One magnetic catch holds both doors of a cabinet shut, and this piece, on the inner face of each door, is what it grips, with about 24 N. The catch shows two level steel edges, one above the other, each 1.5 mm thick; they span from 2 to 10 mm below the door's top edge and reach 17 either side of the cabinet's middle, where each door ends 1 mm short. They can be set up to 4 mm off the door's face. The door's edge bar is MDF, 40 wide and 15 thick. The room is damp, and 20,000 are needed a year.

The piece has to close the magnet's path, so it is mild steel, stamped from 1.5 mm strip, tumbled and zinc plated against damp.

It is 34 x 13 with round ends. Mounted 1 mm below the door's top edge, its 13 mm cover both steel edges with some to spare below. Sideways it starts 2 mm from the door's free edge and overlaps the catch by 14.

A single 3 mm countersunk screw holds it, in the middle, which puts the head just beyond the end of the catch's edges. The countersink is 6 across over a 4.2 hole and leaves a 0.6 mm land, so the punch doesn't make a knife edge.

One screw alone would let it turn. Two pips, 2.5 across and 0.8 high, 21 apart, are pushed out of the back in the same tool and sit in shallow holes in the door.

The part in FreeCAD (millimetres):

```python
"""Strike."""

import FreeCAD as App
import Part
from FreeCAD import Vector

STRIP = 1.5
STRIKE_L, STRIKE_W, STRIKE_HOLE, STRIKE_SINK = 34, 13, 4.2, 6
PIP_D, PIP_PITCH = 2.5, 21  # two pips keep the strike from turning
PIP_H = 0.8

r = STRIKE_W / 2
x = STRIKE_L / 2 - r
outline = Part.Wire(
    [
        Part.LineSegment(Vector(-x, -r, 0), Vector(x, -r, 0)).toShape(),
        Part.Arc(Vector(x, -r, 0), Vector(x + r, 0, 0), Vector(x, r, 0)).toShape(),
        Part.LineSegment(Vector(x, r, 0), Vector(-x, r, 0)).toShape(),
        Part.Arc(Vector(-x, r, 0), Vector(-x - r, 0, 0), Vector(-x, -r, 0)).toShape(),
    ]
)
strike = Part.Face(outline).extrude(Vector(0, 0, STRIP))

# 90 degree countersink: as deep as the radius shrinks
sink_h = (STRIKE_SINK - STRIKE_HOLE) / 2
strike = strike.cut(Part.makeCylinder(STRIKE_HOLE / 2, STRIP))
strike = strike.cut(
    Part.makeCone(STRIKE_HOLE / 2, STRIKE_SINK / 2, sink_h, Vector(0, 0, STRIP - sink_h))
)

for px in (-PIP_PITCH / 2, PIP_PITCH / 2):
    strike = strike.cut(Part.makeCylinder(PIP_D / 2, PIP_H, Vector(px, 0, STRIP - PIP_H)))
    strike = strike.fuse(Part.makeCylinder(PIP_D / 2, PIP_H, Vector(px, 0, -PIP_H)))

result = strike.removeSplitter()
Part.show(result)
```
